Two aerials on our survey boat stand on a 2.5 mm ASA deck that is too thin for them. Please design the piece that stiffens the deck from below, one under each; 400 a year. The taller aerial is 390 mm, and someone may push its tip with 30 N from any side.

Take the aerial's axis and the deck's underside as datum. The underside is flat from 14 mm inboard to 14.3 mm outboard, and for 42 mm fore and aft. Further outboard it falls away at 40 degrees. The aerial's socket needs a 16.5 mm hole, with four M3 screws on an 18.2 mm square. They go on down into a tapped plate of 34 x 25 mm, which lies against your piece. It stays dry, but gets hot under a sunlit deck.

A push of 30 N at 390 mm is 11.7 N m. Across screws 18.2 mm apart that is 640 N, or 320 N on each of two screws, too concentrated for a bare skin. ABS bonds well to ASA and is about as stiff, so 6 mm of it under 2.5 mm of deck makes the foot (8.5 / 2.5)³, or nearly 40 times, as stiff in bending.

The outboard edge is bevelled to lie on the falling part of the deck. This carries the piece 7 mm further out, round the bend in the skin, so the push goes into the corner and not only into the flat. Inboard it stops at 14 mm, where the flat ends.

The section is the same all along, so a bevelled strip is sawn into 34 mm lengths, which match the tapped plate. A jig places the five holes; the screws get 3.4 mm.

The part in build123d (millimetres):

```python
"""Niche doubler."""

from build123d import *

SIDES = (-1, 1)  # the two sides of the aerial's axis, along the piece and across it
N_HOLES = 18.2
AERIAL_HOLE = 16.5
NICHE_PLATE = (34, 25, 3)
DOUBLER = 6
NICHE_STRIP, NICHE_SECTION = NICHE_PLATE[0], [(-14, 0), (14.3, 0), (21.5, DOUBLER), (-14, DOUBLER)]  # its length; outboard and down from the aerial's axis, with a bevel that lies on the side deck


def grid(across, along=None):
    return [Pos(x * across / 2, y * (along or across) / 2) for x in SIDES for y in SIDES]


def aerial_holes():
    with BuildSketch() as holes:
        Circle(AERIAL_HOLE / 2)
        with Locations(*grid(N_HOLES)):
            Circle(1.7)
    return holes.sketch


with BuildPart() as doubler:
    with BuildSketch(Plane.YZ):
        Polygon(*NICHE_SECTION, align=None)
    extrude(amount=NICHE_STRIP / 2, both=True)
    extrude(aerial_holes(), DOUBLER, mode=Mode.SUBTRACT)

result = doubler.part
```
